Bladed disc for the middle of a turbomolecular pump's rotor. Three follow each other on the shaft, so 4,500 are needed a year. The rows above have already captured the gas; these have to compress it and pass it down.

Heights are from the face on which the disc rests:

- Shaft seat: 20.07 mm, steel, right through.
- The next rotor piece rests at 10 mm, within 0.02 mm.
- A fixed vane row reaches in under the blades. It has a 42 mm bore and fills 0.8 to 4.5 mm. Its halves slide in from the sides 0.5 mm higher than they finally lie.
- The next fixed row begins at 10.8 mm.
- The fixed wall round the blades has a 106 mm bore.
- The rotor turns clockwise seen from the inlet, at 60,000 rpm and up to 90 °C.
- A knock shifts it sideways by up to about 0.15 mm, plus the give of the rubber bearing mounts. Nothing may touch.
- High vacuum: no oil or grease.

Compression needs blades that hide the way back. There are 26 at 25°, from a 66 mm root to 104 mm tips. At the root they stand π × 66 / 26 = 8.0 mm apart and each covers 10.9 mm, so they overlap; at the tips about 1.6 mm is open. Their leading faces look down, toward the outlet.

The blades fill 5.5 to 10 mm. That leaves 1 mm above the fixed vanes and 0.8 mm below the next row. Under them the hub narrows to 40 mm, so the fixed row can reach in with 1 mm to spare. The tips also have 1 mm.

At 327 m/s the blade roots carry 2,760 × (327² − 207²) / 2 = 88 MPa. The 20 mm bore is shrunk on, 0.07 mm tight, so it needs no key. I take 2618 because it bears the 200 °C for shrinking and yields only at 370 MPa.

The blank is turned and the blades are milled on five axes. At the root 8.0 × sin 25° − 0.9 = 2.5 mm stays open between them, enough for a 2 mm ball cutter.

CAD program (build123d, mm):

```python
"""Middle disc."""

from collections import namedtuple
from math import radians, sin, tan
from build123d import *

FINE_EDGE = 0.3
Stage = namedtuple("Stage", "pitch row root hub blades angle thick vanes vane_angle")
SEAT_D = 20
TIP_D = 104
BLADE_LAND = 0.2
MIDDLE = Stage(10, 4.5, 66, 40, 26, 25, 0.9, 32, 25)


def up(z):
    return Pos(0, 0, z)


def side(angle, r, z):
    """A place on the side of the pump, its z axis pointing outward and its y axis up."""
    return Rot(0, 0, angle) * Location(Plane((r, 0, z), x_dir=(0, 1, 0), z_dir=(1, 0, 0)))


def section(*corners):
    """Half section of a turned piece. A corner is (diameter, z) or (diameter, z, chamfer)."""
    with BuildSketch(Plane.XZ) as half:
        Polygon(*[(d / 2, z) for d, z, *_ in corners], align=None)
        for d, z, size in (c for c in corners if len(c) == 3):
            chamfer(half.vertices().sort_by_distance((d / 2, z))[0], size)
    return half.sketch


def disc_blank(stage, d=TIP_D):
    under = stage.pitch - stage.row
    with BuildPart() as p:
        revolve(section((SEAT_D, 0, FINE_EDGE), (stage.hub, 0), (stage.hub, under), (d, under), (d, stage.pitch),
                        (SEAT_D, stage.pitch, FINE_EDGE)))
    return p.part


def blade_row(stage, lift=0):
    """The blades of a disc, sunk into its rim."""
    slope = radians(stage.angle)
    width = (stage.row - 2 * BLADE_LAND) / tan(slope) + stage.thick / sin(slope)
    with BuildPart() as blade:
        with BuildSketch(Plane(side(0, stage.root / 2 - 2, stage.pitch - stage.row / 2))):
            Rectangle(2 * width, stage.thick, rotation=-stage.angle)
            Rectangle(width, stage.row, mode=Mode.INTERSECT)
        extrude(amount=TIP_D / 2)
        Cylinder(TIP_D / 2, 3 * stage.pitch, rotation=(0, 0, 180), mode=Mode.INTERSECT)
    return PolarLocations(0, stage.blades) * (up(lift) * blade.part)


stage = MIDDLE

with BuildPart() as p:
    add(disc_blank(stage, stage.root))
    add(blade_row(stage))

result = p.part
```
